An aircraft's hollow arm has two flat skins, and this wall joins them along one side. Distances run along the wall from the foot of the motor's axis.
- Skins: 3 mm thick, 21 mm apart. Each has slots 3.3 mm wide and 10.15 mm long, with middles at 24, 48 and 72 mm.
- Load: the arm's shear, 13 N at full thrust. Assume that this wall may have to carry all of it.
- A battery cell, 21.7 mm in diameter, stands at 93.5 mm, its axis 12.8 mm from the wall's middle plane.
- A cable plug passes the inner end, so nothing may reach beyond 98 mm.
- On one wall in four, a 2.5 mm cable tie holds a 2 g antenna near 48 mm and needs something to go round.
- Every gram shortens the flight. Dry outdoor use.
- 1,000 a year.

The wall only has to carry shear and keep two skins apart, so I cut a 3 mm plywood strip by laser and take out what it doesn't need. It runs from 14.5 to 96.5 mm, short of the plug's path, and clears the cell by about 0.4 mm.

Five 13 mm holes at 16 mm pitch leave 4 mm of wood above and below each. At a hole the section is 2 × 4 × 3 = 24 mm², so 13 N gives a mean shear of 0.54 MPa. The holes save about 1.3 g a wall. The 3 mm posts between them give the antenna's tie something to grip, and one stands at 48 mm.

Three 10 mm tabs on each edge enter the skins. Their tips taper by 0.8 mm, because all of them have to find their slots at once when the second skin goes on.

The part in build123d (millimetres):

```python
"""Flank wall."""

from build123d import *

PLY, LEDGE = 3, 2
TAB_LEAD_IN = 0.8
WALL_H = 21
WALL_HOLE_D = 13
FLANK_START = 14.5
FLANK_FIRST_HOLE = 24
FLANK_HOLE_PITCH = 16
FLANK_HOLES = 5
FLANK_END = FLANK_FIRST_HOLE + (FLANK_HOLES - 1) * FLANK_HOLE_PITCH + WALL_HOLE_D / 2 + LEDGE  # the USB plug passes between two of these ends
FLANK_TABS = [(24, 10), (48, 10), (72, 10)]
start = FLANK_START
end = FLANK_END
tabs = FLANK_TABS
holes = [FLANK_FIRST_HOLE + k * FLANK_HOLE_PITCH for k in range(FLANK_HOLES)]
hole_d = WALL_HOLE_D

with BuildPart() as strip:
    with BuildSketch() as outline:
        with Locations(((start + end) / 2, 0)):
            Rectangle(end - start, WALL_H)
        for middle, length in tabs:
            with Locations((middle, 0)):
                Rectangle(length, WALL_H + 2 * PLY)
        chamfer([v for v in outline.vertices() if abs(v.Y) > WALL_H / 2 + TAB_LEAD_IN], TAB_LEAD_IN)
        for along in holes:
            with Locations((along, 0)):
                Circle(hole_d / 2, mode=Mode.SUBTRACT)
    extrude(amount=PLY)

result = strip.part
```
